A stiff coaxial lead, 4 mm thick, carries a drone's rod aerial and has to be held under a 30 mm carbon arm tube. Lead and aerial weigh 27 g together and shake with the motors. The lead arrives with a plug already on each end; the plugs measure 8 mm across flats, and the one just behind this part must clear the tube. The part can slide on from the tube's free end. It lives outdoors from -10 to +40 °C, and the yearly number is 200.

At 27 g the load is tiny, so what matters is getting a lead with plugs on into place. A closed eye would have to be wider than the plug, so I use a hook that is open at one side.

The clip is a ring 8 mm wide with 1.6 mm walls. Its 30.4 mm bore leaves a 0.2 mm glue line on the tube, and bonding spares the carbon a drilled hole. The hook's slot is 4.4 mm high, so the lead is laid in sideways and bedded in glue with the same gap.

The lead's axis lies 20.2 mm below the tube's axis. That is the tube's 15 mm radius, 4 mm for half the plug and 1.2 mm of air over a flat. Half that air would do only while a flat faces the tube. The plug's hexagonal nut turns as it is screwed up, and its corners reach 4.62 mm from the axis, so with 0.6 mm they would foul the tube by 0.02 mm. With 1.2 mm the corners have 0.58 mm of air, and the hook still runs 0.4 mm into the ring.

PA12 powder printing suits 200 small pieces a year without a tool.

The part in build123d (millimetres):

```python
"""Antenna clip. A ring bonded on the arm tube. The stiff lead, with its plugs on, is laid into the open hook from the side and bedded there."""

from build123d import *

PRINT_BOND = 0.2
TUBE_D = 30
COAX_D = 4
CLIP_W = 8
CLIP_WALL = 1.6
SMA_FLATS = 8
COAX_Z = -(TUBE_D / 2 + SMA_FLATS / 2 + 1.2)  # the corners of the plug's nut pass the tube as it turns

eye = COAX_D / 2 + PRINT_BOND
with BuildPart() as part:
    with BuildSketch(Plane.YZ):
        Circle(TUBE_D / 2 + PRINT_BOND + CLIP_WALL)
        with Locations((0, COAX_Z)):
            RectangleRounded(2 * (eye + CLIP_WALL), 2 * (eye + CLIP_WALL), CLIP_WALL)
            with Locations((eye, 0)):
                SlotCenterToCenter(2 * eye, 2 * eye, mode=Mode.SUBTRACT)
        Circle(TUBE_D / 2 + PRINT_BOND, mode=Mode.SUBTRACT)
    extrude(amount=CLIP_W / 2, both=True)

result = part.part
```
